I need an end stop for the battery in our reception robot, one at each end of its two rails; 200 a year. The pack weighs 4.5 kg and is 130 mm wide and 90 mm tall. Take the rails' top face, midway between them, as datum.

The rails are 16 wide and 12 high, with centres at ±52. Each has an M5 thread in its end, 6 below the datum. The floor plate is at −12. At the front, a foam pad 120 wide and 40 tall, centred 21 above datum, is bonded to your part; the rear one pushes the pack into it. The pack's hand grip starts at 50 and its socket at 55.5, and both must stay free at the rear. The squeezed foam and braking together put up to 100 N on the part at the foam's centre. The rear one comes off at every battery change. Dry indoor use.

One shape serves both ends, since the foam and the pack press on the same area. It is a flat plate, so I laser-cut it from 2 mm DC01 steel and zinc plate it; there is nothing to bend and no tool to pay for.

It is 130 mm wide, like the pack. The top edge stands 42 mm above the rails: that backs the whole foam pad, which ends at 41, and stays 8 mm below the hand grip. The lower edge stops 0.5 mm above the floor plate, so the part seats on the rail ends and not on the floor.

Two 5.5 mm holes at ±52 take M5 screws into the rails. The load acts 27 mm above them, and only the steel round the two screws takes it into the rails. I count 13 mm to each side of a screw, which is as far as the side edge, less the hole: 2 × (26 − 5.5) = 41 mm. That gives 100 × 27 / (41 × 2² / 6) = 99 MPa; DC01 yields at 140 MPa or more, so 2 mm holds. The upper corners have a 5 mm radius and the lower ones 2 mm.

The part in CadQuery (millimetres):

```python
"""Battery plate. One at each end of the rails. The rear one presses the battery into the foam on the front one; y = 0 is the rails' top."""

import cadquery as cq

BATTERY = (130, 240, 90)
STRAP_T = 2
RAIL_H = 12
RAIL_X = 52
FOAM = (120, 40, 6)
CLEAR = {3: 3.4, 4: 4.5, 5: 5.5, 6: 6.6, 8: 9}

bottom, top = 0.5 - RAIL_H, FOAM[1] + 2

plate = (
    cq.Workplane("XY", origin=(0, bottom, 0))
    .box(BATTERY[0], top - bottom, STRAP_T, centered=(True, False, False))
    .edges("|Z").edges("<Y").fillet(2)
    .edges("|Z").edges(">Y").fillet(5)
    .faces(">Z").workplane(origin=(0, 0, 0))
    .pushPoints([(x, -RAIL_H / 2) for x in (-RAIL_X, RAIL_X)])
    .hole(CLEAR[5])
)

result = plate
```
